Air and signal parts for the tray clamp need a place beside it, on a square post. One a robot, 60 a year.

Measure outward from the post's side face, and toward the column from the line on which the parts stand. The post spans from −20 to +30 mm on that line's scale. A separate rib, 150 mm long, will support you from below.

The shelf carries:
- a signal box, 50 x 110 mm, M4 screws 96 mm apart
- a valve block, M4 screws on 54 x 60 mm, with solenoids reaching 63 mm to each side
- a filter regulator that hangs through a panel by its M30 neck, with a 28 mm knob

Together they weigh about 2 kg. The shelf rides up and down past a fixed rail whose nearest corner is 1 mm inward of the post's face and 88 mm toward the column. Keep 10 mm from it. The upright edge of a tray jaw slides 3 mm below your underside, between 100 and 154 mm out, from −20 mm on the line's scale forward. Let nothing stand out there.

The three parts in a row set the length. The signal box sits 36 mm out, the valve block 132 and the regulator 224. That leaves 8 mm between box and solenoids and 15 mm between solenoids and knob. With 11 mm beyond the regulator's 30.5 mm hole, the shelf is 250 mm long. It is 165 mm deep, and its front edge lies level with the end of the signal box.

The load is small, so the plate is chosen for its threads: 6 mm S235 gives M4 threads more than eight turns, and nothing needs nuts below. It is laser-cut, drilled and tapped, then welded to the post and painted. The M4 screws must end within its 6 mm, because the tray jaw passes 3 mm below, and that gap is checked after welding.

The inner corner toward the column would run 1 mm beside the rail. I cut it off by 40 mm at 45°, and the rail then passes at 14 mm. The outer corners are rounded by 12 mm, because people reach past them.

CAD program (FreeCAD, mm):

```python
"""Valve shelf.

The origin lies on the post's side face, on the parts' line, at the shelf's underside.
Outward is -x, toward the column is +y. Values named _X count from the robot's middle,
140 mm inward of the post's side face.
"""

import FreeCAD as App
import Part
from FreeCAD import Vector


def corners_of(across, along, at=(0, 0)):
    return [(at[0] + i * across / 2, at[1] + j * along / 2) for i in (-1, 1) for j in (-1, 1)]


def row_of(pitch, count, middle=0):
    return [middle + pitch * (k - (count - 1) / 2) for k in range(count)]


GRIND = 0.5  # play of the regulator's neck in its hole
SENSOR_BOX_SCREWS = [(x, 0) for x in row_of(96, 2)]
TUBE = 50
TRAY_BEAM_X = 115
SHELF = (250, 165)
SHELF_T = 6
SHELF_CUT = 40  # off the corner that passes the left rail
SHELF_FRONT, TRAY_BOX_X, TRAY_VALVE_X, REGULATOR_X = 55, -176, -272, -364
MANIFOLD_D = 70
MANIFOLD_END = 16
VALVE_PITCH = 22
REGULATOR_NECK = (30, 1.5)


def holes(points, d, place=App.Placement()):
    return [Part.makeCylinder(d / 2, SHELF_T, place.multVec(Vector(x, y, 0))) for x, y in points]


def valve_screws(valves):
    return corners_of(valves * VALVE_PITCH + MANIFOLD_END, MANIFOLD_D - MANIFOLD_END)


SHELF_X = -TRAY_BEAM_X - TUBE / 2

shelf = Part.makeBox(SHELF[0], SHELF[1], SHELF_T, Vector(-SHELF[0], -SHELF_FRONT, 0))
outer = [e for e in shelf.Edges
         if abs(e.Length - SHELF_T) < 0.001 and e.CenterOfMass.x < -SHELF[0] / 2]
shelf = shelf.makeFillet(2 * SHELF_T, outer)
corner = [e for e in shelf.Edges
          if abs(e.Length - SHELF_T) < 0.001 and e.CenterOfMass.x > -0.001 and e.CenterOfMass.y > 0]
shelf = shelf.makeChamfer(SHELF_CUT, corner)

turn = App.Rotation(Vector(0, 0, 1), 90)
drills = holes(valve_screws(2), 4, App.Placement(Vector(TRAY_VALVE_X - SHELF_X, 0, 0), turn))
drills += holes(SENSOR_BOX_SCREWS, 4, App.Placement(Vector(TRAY_BOX_X - SHELF_X, 0, 0), turn))
drills += holes([(REGULATOR_X - SHELF_X, 0)], REGULATOR_NECK[0] + GRIND)

result = shelf.cut(drills)
Part.show(result)
```
